Design the central body of a filling nozzle for pastes. Product enters from the side and leaves at the bottom, and a pin moving up and down in the middle shuts it off. 300 a year.

Datum: where the nozzle's upright axis crosses the inlet's axis.
- Inlet pipe from −x: stainless 316, 29 mm outside, 20 mm bore, shaped to a 32 mm cylinder.
- Pin: 10 mm, lifting 9 mm, sealed by an O-ring of 10 x 2.5 mm.
- Gland on top at z 24: a 50 mm disc with a spigot of 14.05 x 2 mm and M4 screws at x ±20.
- PTFE seat: 26.3 mm across, its top at z −40.
- Tip: M28 x 1.5 inside thread, which presses the seat upward. Its upper rim comes to z −28.
- 2.8 bar inside; the pin presses on the seat with 188 N.

I turn the body from 316 bar, since all its main shapes lie on one axis. The inlet pipe is then welded over a 20 mm side hole, and the outside is polished.

The chamber is 22 mm wide. Around the 10 mm pin that leaves 302 mm², nearly the inlet's 314 mm², so the paste is not throttled here. The outside is 32 mm, to suit the pipe, with 5 mm of wall for the weld.

Above the chamber, a 4.7 mm web carries the O-ring in a 14.1 mm pocket. This squeezes the ring by 18%, and the gland's spigot closes the pocket and centres in it. A 50 mm flange takes the gland's two screws.

The lower end has an M28 x 1.5 thread with a relief behind it. The shoulder lies at z −27, 1 mm above the tip's rim, so the tip always tightens on the seat first.

The part in CadQuery (millimetres):

```python
"""Nozzle body."""

import cadquery as cq

PIN_RING = (10, 2.5, 3.3)
NOZZLE_D = 32
NOZZLE_SHOULDER = -27
NOZZLE_TOP = 24
FLANGE_D = 50
FLANGE_T = 5
GLAND_SCREWS = (-20, 20)
NOZZLE_END, NOZZLE_BORE, NOZZLE_ROOF, INLET_BORE = -40, 22, 14, 20
TIP_THREAD = 28
RELIEF_W = 3
RELIEF_D = 25.6
PIN_HOLE = 10.4
PIN_RING_D = 14.1
GLAND_SPIGOT = 2

body = (
    cq.Workplane("XY", origin=(0, 0, NOZZLE_END))
    .circle(TIP_THREAD / 2)
    .extrude(NOZZLE_SHOULDER - RELIEF_W - NOZZLE_END)
    .faces("<Z").edges().chamfer(1)
    .faces(">Z").workplane().circle(RELIEF_D / 2).extrude(RELIEF_W)
    .faces(">Z").workplane().circle(NOZZLE_D / 2).extrude(NOZZLE_TOP - NOZZLE_SHOULDER)
    .faces(">Z").workplane().circle(FLANGE_D / 2).extrude(-FLANGE_T)
    .faces(">Z").workplane().cboreHole(PIN_HOLE, PIN_RING_D, GLAND_SPIGOT + PIN_RING[2])
    .faces("<Z").workplane().hole(NOZZLE_BORE, NOZZLE_ROOF - NOZZLE_END)
    .faces(">Z").workplane().pushPoints([(x, 0) for x in GLAND_SCREWS]).hole(4, FLANGE_T)
)

inlet = (
    cq.Workplane("YZ", origin=(-NOZZLE_D / 2, 0, 0))
    .circle(INLET_BORE / 2)
    .extrude(NOZZLE_D / 2 - 3)
)

result = body.cut(inlet)
```
